Counterweight plates hang on an M16 stud on each side of a camera crane's carriage, and this piece stops them from turning. It stands out from a 12 mm hanger plate, centred 50 mm above the stud, where the hanger has two 4.5 mm holes 24 mm apart on a level line. The plates have round-ended slots at that height, 43 × 20 mm in the thick ones and 48 × 10 mm in the thin ones. The full stack is 76 mm deep. Up to 2.8 kg of thin plates have their centre of mass about 53 mm above the stud and would flip over as the arm tilts to 50°. Crews load them by hand outdoors. We need 300 pieces a year.

Turning the top-heavy plates takes only 2.8 × 9.81 × 0.053 × sin 50° = 1.1 N m, so that load isn't the question. The key has to survive steel plates dropped onto it, and its own mass counts as counterweight. Bright flat steel bar, zinc plated, suits both and comes ready to size.

A drop decides the fixing. A thick plate of 6.5 kg that falls 10 mm onto the key's tip strikes with about 1.8 kN, but two M4 screws from behind would sit only 4 mm above the bar's lower edge and yield at 2 × 5.6 kN × 4 / 78 = 0.57 kN. So the bar is 90 mm long, goes through a slot in the steel hanger and is welded at the back, without screws; bar and hanger are zinc plated only after that. The hanger's designer is asked for the slot, 40.3 × 8.3 mm with square corners, in place of the two holes. The bar is held down on the slot's lower face while it is welded. A blow then bears on that face, and the weld only keeps the bar's rear end from rising, with 1.8 × 78 / 12 = 11.7 kN. In a seam 2 mm deep along both 40 mm edges that is 11 700 / (2 × 40 × 2) = 73 N/mm², and plain steel yields in shear at about 136. Near the weld only the plain steel's 235 N/mm² is sure, so the bar begins to yield at 235 × 40 × 8² / 6 / 78 = 1.3 kN and folds at 235 × 40 × 8² / 4 / 78 = 1.9 kN. The 10 mm fall lies between the two and leaves the tip bent by less than 0.1 mm. A plate that falls much further can still bend it, and then key and hanger are replaced together.

At 40 × 8 mm it enters both kinds of slot, with 2 mm of play in the thinner slots' height, so a plate goes on without fiddling. It stands out 78 mm from the hanger and reaches 2 mm past the full stack, so even the last plate is held.

The bar is sawn to length and needs no drilling or tapping. It is S235, not free-cutting steel, which welds badly. The weld behind the hanger leaves the sides smooth for the plates. Its seam may stand proud there, as the carriage's bridge, to which the hanger is bolted, ends 16 mm below the bar.

The part in build123d (millimetres):

```python
"""Weight key."""

from functools import cache
from build123d import *

PLATE_T = 12
BRIDGE_HALF = 113
STUD_Z = 27
WEIGHT_KEY = (40, 8, 78)  # width, height, and how far it stands out of the hanger
WEIGHT_KEY_UP = 50


def block(xs, ys, zs, mode=Mode.ADD, r=0, along=Axis.Z):
    """A box between the given faces, its edges along one axis rounded."""
    box = Solid.make_box(*(abs(b - a) for a, b in (xs, ys, zs)), Plane((min(xs), min(ys), min(zs))))
    add(box.fillet(r, box.edges().filter_by(along)) if r else box, mode=mode)


def span(size, centre=0):
    return centre - size / 2, centre + size / 2


HANGER_OUT = BRIDGE_HALF + PLATE_T


@cache
def make_weight_key():
    """Keeps the plates from turning on their stud. The origin is in the carriage's middle: the stud's axis is at x = 0, z = 27, and the key stands out toward -y from the hanger's outer face at y = -125. It goes through the hanger, and is welded at the back, at y = -113."""
    width, thick, reach = WEIGHT_KEY
    with BuildPart() as p:
        block(span(width), (-HANGER_OUT - reach, -BRIDGE_HALF), span(thick, STUD_Z + WEIGHT_KEY_UP))
    return p.part


result = make_weight_key()
```
